- Connects a vehicle's drive wheel to its gear reducer, whose bearings carry the wheel. Datum: the wheel ring's outer face, outward positive.
- Wheel ring: bore 106, outside 134, eight M5 threads 10 deep on a 118 circle.
- Reducer output: 40 mm flange to ISO 9409-1-31.5, end face at +2, seven M5 threads 9 deep and one 5 mm dowel on a 31.5 circle.
- Loads: 21 N m peak torque both ways, 420 N from the floor, 250 N sideways at 75 radius.
- Fixed housing, 98 across, ends at -9.5; a nose on it, 64 across, ends at -2. The body skin is at +23.
- The wheel must run true, and a fitter swaps it by hand on site.
- Near a wet-mopped floor; 100 a year.

Running true means centring two diameters on one axis. I turn the cap from 6061 and cut the 40 mm recess for the flange and the 105.96 spigot for the ring in one chucking. The recess is 2 deep, so the cap seats on flange and ring together. The spigot is 4 long and stays 5.5 clear of the housing.

The recess alone centres the cap. The dowel hole is opened to 5.1, so the dowel only sets the angle and any cap goes on any reducer by hand. Friction carries the torque: seven M5 at about 5 kN each, with 0.15 at a radius of 15.75, hold some 83 N m against 21.

The disc is 130 across and 8 thick. With 5 mm screw heads it reaches +13, 10 short of the skin. Eight more holes take the ring's screws, so a worn wheel ring can be replaced and the cap kept. There is a 16 mm bore in the middle. It is anodised against the damp.

The model, in CadQuery:

```python
"""Drive cap. Origin on the face that meets the rim. It carries the rim on the reducer's output flange, whose bearings are the wheel's only ones."""

import math
import cadquery as cq

RIM_BORE = 106
RIM_PCD = 118
RIM_SCREWS = 8
CAP_D = 130
CAP_T = 8
CAP_SPIGOT_L = 4
CAP_SPIGOT_ID = 98
CAP_BORE = 16
OUTPUT_D, OUTPUT_PCD, OUTPUT_RECESS, OUTPUT_DOWEL = 40, 31.5, 2, 5  # ISO 9409-1-31.5, with seven M5
CAP_DOWEL_HOLE = OUTPUT_DOWEL + 0.1  # the recess centres the cap, and the dowel only clocks it
FIT = 0.04
LEAD_IN = 0.5
CLEAR = {3: 3.4, 4: 4.5, 5: 5.5, 6: 6.6}


def ring(pcd, count, start=0):
    return [(pcd / 2 * math.cos(a), pcd / 2 * math.sin(a)) for a in (math.radians(start + 360 * k / count) for k in range(count))]


OUTPUT_PIN, *OUTPUT_HOLES = ring(OUTPUT_PCD, 8, 45)

spigot = RIM_BORE - FIT
cap = (
    cq.Workplane("XY")
    .circle(CAP_D / 2)
    .extrude(CAP_T)
    .faces(">Z").edges().chamfer(1)
    .faces("<Z").edges().chamfer(LEAD_IN)
    .cut(cq.Workplane("XY").circle(OUTPUT_D / 2).extrude(OUTPUT_RECESS))
    .faces("<Z").edges(cq.selectors.RadiusNthSelector(0)).chamfer(LEAD_IN)
    .union(cq.Workplane("XY").circle(spigot / 2).circle(CAP_SPIGOT_ID / 2).extrude(-CAP_SPIGOT_L))
    .faces("<Z").edges(cq.selectors.RadiusNthSelector(-1)).chamfer(LEAD_IN)
)
cap = (
    cap.faces(">Z").workplane(origin=(0, 0, CAP_T))
    .hole(CAP_BORE)
    .pushPoints(ring(RIM_PCD, RIM_SCREWS) + OUTPUT_HOLES)
    .hole(CLEAR[5])
    .pushPoints([OUTPUT_PIN])
    .hole(CAP_DOWEL_HOLE)
)

result = cap
```
